Between the spine of a harvester head and the housing of its saw motor there is a pocket, 118 mm wide, that would catch branches and sawdust. This part covers it from above.

Positions are (across, back) from the middle of the head's front face, in mm:
- Spine: its flank is at 80 across, from 15 to 140 back, where a plate behind it begins. In front of that, from 0 to 15 back, the face plate's edge stands at 75 across.
- Front wall: its top edge runs from (80, 0) to (198, -66), and the cover rests on it.
- Motor housing: its flank is at 198 across and ends at 70 back. Behind that it is open for hoses.
- Branches knock on the cover.
- 150 a year; wet and dirty surroundings.

The pocket is small and all its walls are upright, so a flat piece of plate will close it. I take S355, 6 mm thick. Over a gap of 118 mm that is stiff enough for knocks from branches, and it is easily welded to the wall without burning through. But the front wall is all that it rests on. Welded there alone, it would be a shelf that reaches up to 149 mm from its weld, and a knock on its far corner would bend it five times as hard as one in the middle of a 118 mm span (149 against 118 / 4 = 29.5 mm of lever). So it must be welded along the spine and the housing's flank as well.

Four edges follow the neighbours: the spine, the sloping front wall, the flank of the housing and the plate at the back. The fifth is free. Beside the face plate's edge a gap of 5 by 15 mm is left, which lets in a little sawdust but no branch. The housing ends at 70 mm, and behind that a square corner would have nothing beside it and would stand in front of the housing's open back. I therefore cut it off on a slant, from (198, 70) to (135, 140).

The laser cuts the five-sided outline in one pass. There are no holes or bends.

CAD program (CadQuery, mm):

```python
"""Duct roof. x is across and y back, as in the brief; z points down from its upper face."""

import cadquery as cq

THIN = 6
WAIST = 80
BACK_Z = 140
HOUSE_FRONT = [(198, 70), (198, -78), (226, -112), (226, -208), (246, -245), (334, -291), (385, -291)]
DUCT_WALL = [(WAIST, 0), (HOUSE_FRONT[0][0], -66)]


result = (
    cq.Workplane("XY")
    .polyline([*DUCT_WALL, (DUCT_WALL[1][0], 70), (135, BACK_Z), (WAIST, BACK_Z)])
    .close()
    .extrude(THIN)
)
```
